- Eight of these guide the nested columns of a hand-operated lift and carry the moment of its load. 12,000 a year.
- Distances are outward from the fin that carries the roller.
- It runs in an aluminium track 50 mm wide, ±0.6, that yields at 240 MPa. The running face is flat from 3 to 20 mm; an R3 corner then leads to the side wall at 23.
- It turns on a fixed stub: shank 19.96 diameter from 1 to 18.5 mm, then a head 28 diameter to 21 mm. A shim 30 diameter fills the 1 mm between fin and stub, and the roller's inner face runs against it.
- It carries a lined bush, 20 × 23 × 15 long.
- It also carries a plastic side-guide ring, 36.08 outside, 29 bore and 4.2 thick, with its outer face at 22.5 mm.
- Radial load: 5.5 kN, rolling slowly or standing for days.
- Rain and cement dust; no greasing.

The standing load rules out plastic, which would creep, and the soft track rules out steel. With 16.65 mm of tread on the flat, the contact pressure is √(5,500 × 39,000 / (π × 16.65 × 24.5)) = 409 MPa for aluminium on aluminium. The track begins to yield at about 440; a steel roller would reach about 500.

So it is turned from 7075-T6 and hard-anodised. At 49 mm diameter it still has 0.4 mm of play in the narrowest track. The width is 20.5 mm, and a 2 mm chamfer on the outer edge clears the track's R3 corner.

The bush seat is reamed to 23 H7 with a 1 mm lead-in, and masked during anodising. A recess 36 mm wide and 3.3 deep grips the guide ring by 0.08 mm and makes room for the stub's head. The 17.2 mm left between the faces gives 0.3 mm of end play on the stub.

The part in OpenSCAD (millimetres):

```openscad
// Roller. z = 0 is its inner face, 1.15 mm out from the fin with the end play shared equally; z runs outward.

$fn = 96;

ROLLER_D = 49; // 1 under its track, which is extruded to 0.6 either way
ROLLER_W = 20.5;
ROLLER_PLAY = 0.3;
ROLLER_CHAMFER = 2; // on the outer edge, which runs beside the track's rounded corners
ROLLER_RECESS_D = 36;
BUSH_D = 23;
BUSH_LEAD_IN = 1;
STUB_L = 20;
STUB_HEAD = 2.5;
ROLLER_RECESS = ROLLER_W - STUB_L + STUB_HEAD + ROLLER_PLAY;
EDGE = 0.5; // chamfer on turned pieces

// hard-anodised aluminium: it takes no flat under a standing load, and gives enough to spare the track
module roller() {
    recess_z = ROLLER_W - ROLLER_RECESS;

    rotate_extrude()
        polygon([
            [BUSH_D / 2, 0],
            [ROLLER_D / 2 - EDGE, 0],
            [ROLLER_D / 2, EDGE],
            [ROLLER_D / 2, ROLLER_W - ROLLER_CHAMFER],
            [ROLLER_D / 2 - ROLLER_CHAMFER, ROLLER_W],
            [ROLLER_RECESS_D / 2, ROLLER_W],
            [ROLLER_RECESS_D / 2, recess_z],
            [(BUSH_D + EDGE) / 2, recess_z],
            [BUSH_D / 2, recess_z - BUSH_LEAD_IN],
        ]);
}

roller();
```
